Closing the rear of a 63 mm air cylinder, this cover also holds the bumper on which the piston stops. The barrel's rear face is the datum. Four M5 x 35 screws on a 73 mm circle enter threads 13 mm deep in the barrel. The bumper is a ring 44 x 32 x 5 mm with a bead 47 mm across and 2 mm high at its back; its front must stand 9 mm inside the barrel. The piston's nut and rod end, 21 mm across corners, come 2 mm past the datum. Switches slide from behind into barrel slots that begin 35.5 mm to each side of the axis. A G1/4 port faces upward, and its flow must be choked. Proof pressure is 9 bar; 1,500 are made yearly.

Screw length fixes the thickness: at 24 mm, 11 mm of each M5 x 35 enters the barrel. That also leaves 5.4 mm of metal on each side of the G1/4 thread.

Most of the shape is round, so it is turned from 6061-T6 and then milled. A 7 mm spigot with an O-ring groove enters the bore. Its end has a 44.5 mm seat, 3 mm deep, with an undercut of 47.5 mm into which the bumper's bead snaps; 2 mm of bumper stands proud. A 30 mm pocket behind it, 14 mm past the barrel's face, gives the nut 12 mm to spare and leaves a 10 mm floor.

The cap is 85 mm across but has two flats 70 mm apart. At 35 mm from the axis they leave the switch slots open from behind. The port stands on its own flat, 20° from the top, and a 2 mm duct leads from it to the pocket.

CAD program (CadQuery, mm):

```python
"""Rear cap."""

from math import cos, radians, sin
import cadquery as cq


def polar(origin, radius, angle):
    return (origin[0] + radius * cos(radians(angle)), origin[1] + radius * sin(radians(angle)))


EDGE = 0.5
BORE = 63
COVER_CIRCLE, COVER_HOLE = 73, 5.5  # four screws through each cover into the barrel's wall
CAP_D, CAP_L, CAP_AF, CAP_PORT_FLAT, CAP_PORT_ANGLE = 85, 24, 70, 40.5, 20
PORT_D = 13.16
PORT_DEPTH = 16.5
SPIGOT_L = 7
SPIGOT_D = BORE - 0.1
COVER_RING, COVER_GROOVE, COVER_GROOVE_AT = (60, 2), 2.7, 2.5  # groove root (the ring is stretched 3% onto it) and cord, groove width, land before it
THROTTLE_D = 2
PORT_CORE, PORT_CORE_DEPTH = 11.8, 20
BUMPER_D = 44
BUMPER_T = 5
BUMPER_PROUD = 2
BUMPER_BEAD_D = 47
BUMPER_BEAD = 2
BUMPER_ROOM = 0.5
NUT_RECESS_D = 30
CAP_POCKET = 14
SCREWS = [polar((0, 0), COVER_CIRCLE / 2, angle) for angle in range(45, 360, 90)]


def spigot():
    """A cover's spigot with its O-ring groove, hanging below z = 0."""
    land, end = COVER_GROOVE_AT, SPIGOT_L
    profile = [(0, 0), (SPIGOT_D, 0), (SPIGOT_D, land), (COVER_RING[0], land), (COVER_RING[0], land + COVER_GROOVE),
               (SPIGOT_D, land + COVER_GROOVE), (SPIGOT_D, end - EDGE), (SPIGOT_D - 2 * EDGE, end), (0, end)]
    return (
        cq.Workplane("XZ")
        .polyline([(d / 2, -h) for d, h in profile])
        .close()
        .revolve(360, (0, 0, 0), (0, 1, 0))
    )


CAP_PORT_WAY = (*polar((0, 0), 1, 90 + CAP_PORT_ANGLE), 0)
BUMPER_SEAT = BUMPER_T - BUMPER_PROUD

port = cq.Plane(
    origin=(*polar((0, 0), CAP_PORT_FLAT, 90 + CAP_PORT_ANGLE), CAP_L / 2),
    xDir=(0, 0, 1),
    normal=CAP_PORT_WAY,
)
bottom = cq.Workplane("XY", origin=(0, 0, -SPIGOT_L))

cap = (
    cq.Workplane("XY")
    .circle(CAP_D / 2)
    .extrude(CAP_L)
    .intersect(cq.Workplane("XY").box(CAP_AF, CAP_D + 2, CAP_L, centered=(True, True, False)))
    .cut(cq.Workplane(port).rect(2 * CAP_D, 2 * CAP_D).extrude(CAP_D))
    .union(spigot())
    .cut(bottom.circle(NUT_RECESS_D / 2).extrude(SPIGOT_L + CAP_POCKET))
    .cut(bottom.circle((BUMPER_D + BUMPER_ROOM) / 2).extrude(BUMPER_SEAT))
    .cut(
        bottom.workplane(offset=BUMPER_SEAT - BUMPER_BEAD)
        .circle((BUMPER_BEAD_D + BUMPER_ROOM) / 2)
        .extrude(BUMPER_BEAD)
    )
    .cut(cq.Workplane("XY").pushPoints(SCREWS).circle(COVER_HOLE / 2).extrude(CAP_L))
)
for d, depth in [
    (PORT_D, PORT_DEPTH),
    (PORT_CORE, PORT_CORE_DEPTH),
    (THROTTLE_D, CAP_PORT_FLAT - NUT_RECESS_D / 2 + EDGE),
]:
    cap = cap.cut(cq.Workplane(port).circle(d / 2).extrude(-depth))

result = cap
```
